The moving contact of a 60 A breaker pole rides on a rotor. Sizes in mm from the rotor's axis, contacts shut: x forward, y up.
- Pivots on a 2.4 peg at (-9, 0), in a gap 2.4 wide. A 2 mm peg at (-3.5, 4) stops it.
- The rotor's hub, 4.2 in diameter, stands in the gap at the axis.
- A coil spring, 4 outside and 2.9 inside, pushes up with about 11 N at (-3.2, -3.8). It stands upright when the rotor has opened by 22°.
- The fixed tip is flat, at x -20.2, y -5; the contacts should roll as they close.
- A 6 mm² braid brings the current to (-15, 2.5).
- Open, its rear end passes the arc to a runner, 1.2 thick, that ends at (-23.7, 8.5).
- The trip lever's 1.8 peg at (-16.5, -3.7) crosses the gap and swings 10° upward about the axis.
- 40,000 a year.

Current, spring force and arc all meet in this arm, yet it can stay flat. It is blanked from 2 mm copper and silver plated, so that the contact face doesn't oxidise.

- The nose is round, with a 2 mm radius, and rolls on the flat tip as the arm rocks.
- The spring acts 5.8 mm from the pivot and the nose 11.2 mm: 11 × 5.8 / 11.2 = 5.7 N of contact force.
- The spring's seat is tilted by 22°, so it is square to the spring when open. A round stub keeps the coil in place. The seat reaches 2.2 mm in front of the spring's centre, as it does behind, past the coil's outer radius of 2 mm, and still clears the hub by 0.35 mm. A seat that ends 1.2 mm in front falls short of the coil's inner radius of 1.45 mm: there only its two corners, √(1.2² + 1²) = 1.56 mm from the centre, catch the wire, by 0.11 mm, and a blanked edge can be rounded by as much. If the coil slips off them, it bears only behind: the lever shrinks to about 4.3 mm and the contact force to 11 × 4.3 / 11.2 = 4.2 N. The stub is 1.9 mm wide and 2 mm thick, or 2.76 mm across its corners, and so enters the 2.9 mm coil; one 2.2 mm wide measures 2.97 mm and jams.
- A notch beside the nose gives the trip lever's peg room to swing up. Above it 3.5 × 2 = 7 mm² remain, or 60 / 7 = 8.6 A/mm², over the few millimetres between braid and nose.
- The rear end forms a horn. With the arm open it stands about 1 mm from the runner, so the arc can jump across.

The model, in CadQuery:

```python
"""Contact arm."""

from math import cos, radians, sin
import cadquery as cq

ROTOR_SWING = 22
LAYER_T = 2
ARM_PIVOT = (-9, 0)
ARM_SEAT = (-4.4, -2.3)
ARM_NOSE = (-20.2, -3.8)


def turned(point, angle, about=(0, 0)):
    x, y, a = *point, radians(angle)
    return about[0] + x * cos(a) - y * sin(a), about[1] + x * sin(a) + y * cos(a)


seat = turned(ARM_SEAT, ROTOR_SWING)
result = (
    cq.Workplane("XY")
    .moveTo(-22.2, ARM_NOSE[1])
    .threePointArc((ARM_NOSE[0], ARM_NOSE[1] - 2), (-18.2, ARM_NOSE[1]))
    .lineTo(-18.2, -0.6)
    .lineTo(-17.3, 0.4)
    .lineTo(-16, 0.4)
    .lineTo(-11, -3)
    .lineTo(*turned((-2.2, 0), ROTOR_SWING, seat))
    .lineTo(*turned((-0.95, 0), ROTOR_SWING, seat))
    .threePointArc(turned((0, -0.95), ROTOR_SWING, seat), turned((0.95, 0), ROTOR_SWING, seat))
    .lineTo(*turned((2.2, 0), ROTOR_SWING, seat))
    .lineTo(-2.8, 0)
    .lineTo(-2.7, 3)
    .lineTo(-6, 3)
    .lineTo(-7, 3.6)
    .lineTo(-18, 3.9)
    .lineTo(-23.8, 1.3)
    .lineTo(-24, -1)
    .close()
    .moveTo(*ARM_PIVOT)
    .circle(1.3)
    .extrude(LAYER_T)
)
```
